The front wall of a tree shear's body leans where it meets the flange above it. A knock on the blade from below tries to fold the wall. Two of these parts brace the corner from inside. The datum is that inside corner.

- Flange: flat underside, reaching 54 mm from the corner towards the turning axis before its bore begins.
- Wall: runs down and away from the axis, 27 degrees off the vertical, straight for 111 mm and then bent.
- Flange screws with 18 mm heads sit beside each part, leaving a strip 32 mm wide between them.
- A hydraulic hose hangs 70 mm from the corner towards the axis.
- The wall and flange are welded together along the corner.
- Load: the 85 kN knock gives 85 x tan 27° = 43 kN sideways, shared by the two.
- 300 a year, outdoors.

A flat web in the corner turns the folding load into shear and pull in its own plane, so 9.5 mm S355 plate is enough. It is laser-cut and needs no machining.

The long side follows the wall from 10 to 110 mm below the corner. It ends just above the bend, the place where folding would start. The short side lies under the flange for 38 mm and stops short of the bore's edge, which leaves room for the weld. There the sideways 21.7 kN gives 21,700 / (37.6 x 9.53) = 61 MPa in shear. The knock also pulls this side off the flange, because it meets the blade 57 mm outside the corner: the slope makes 111.4 x sin 27° = 50.6 mm, the bend 4.1 mm and the way into the blade's thickness 2 mm. The middle of the wall's top is 7 mm outside the corner, so the knock acts 50 mm farther out than that. The middle of the short side is 29 mm inside the corner, a lever of 36 mm from the middle of the wall's top. If nothing else steadies the wall, each part is pulled with 85,000 x 50 / (2 x 36) = 59,000 N, on average 165 MPa. The sideways force arises only as far as something does steady the wall, and then the pull drops, so the two are never full at once. Even together they would make only √(165² + 3 x 61²) = 196 MPa, against a yield point of 355 MPa.

The tip at the corner is cut off by 10 mm each way, so the part passes over the seam between wall and flange. Away from the flange the web grows deeper, and its free edge runs upright 64 mm from the corner, clear of the hose. The corners of that edge are rounded to 12 mm.

The part in build123d (millimetres):

```python
"""Gusset. The origin lies on the turning axis, level with the flange's underside; x points from the wall towards the axis and y up. The inside corner is at x = -135.6, y = 0."""

from math import cos, radians, sin
from build123d import *

def polar(radius, angle, centre=(0, 0)):
    return (centre[0] + radius * cos(radians(angle)), centre[1] + radius * sin(radians(angle)))


T10 = 9.53
T12 = 12.7
PIVOT_Z = 386  # the line of the jaw pivots, with the tips on the ground
DRIVE_Z = PIVOT_Z + 296
WHEEL_BOTTOM = -41
HEAD_Y = -27
FRAME_IN = 176
WALL_IN = FRAME_IN - T12
HEAD_FLANGE_T = 14.5
BODY_TOP = DRIVE_Z + WHEEL_BOTTOM - HEAD_FLANGE_T - PIVOT_Z
BEND_AT = 124
BEND_R = 38
BEND_ANGLE = 27
GUSSET_L = 110
GUSSET_TOE = -88
GUSSET_EDGE = (-72, -84)


def outline(corners):
    """A flat shape through corners (x, y) or (x, y, radius)."""
    with BuildSketch() as shape:
        Polygon(*[corner[:2] for corner in corners], align=None)
        for x, y, *radius in corners:
            if radius:
                fillet(shape.vertices().sort_by_distance((x, y, 0))[0], radius[0])
    return shape.sketch


BEND_END = (BEND_AT + BEND_R * sin(radians(BEND_ANGLE)), BEND_R * (cos(radians(BEND_ANGLE)) - 1))  # on the inner face
NECK_L = (BODY_TOP - BEND_END[0]) / cos(radians(BEND_ANGLE))

heel = (HEAD_Y - WALL_IN - BEND_END[1] + NECK_L * sin(radians(BEND_ANGLE)), 0)
low = polar(GUSSET_L, 270 - BEND_ANGLE, heel)
with BuildPart() as gusset:
    extrude(outline([polar(10, 270 - BEND_ANGLE, heel), low, (*polar(14, -BEND_ANGLE, low), 4), (*GUSSET_EDGE, 12), (GUSSET_EDGE[0], -24, 12), (GUSSET_TOE, 0), (heel[0] + 10, 0)]), T10)

result = gusset.part
```
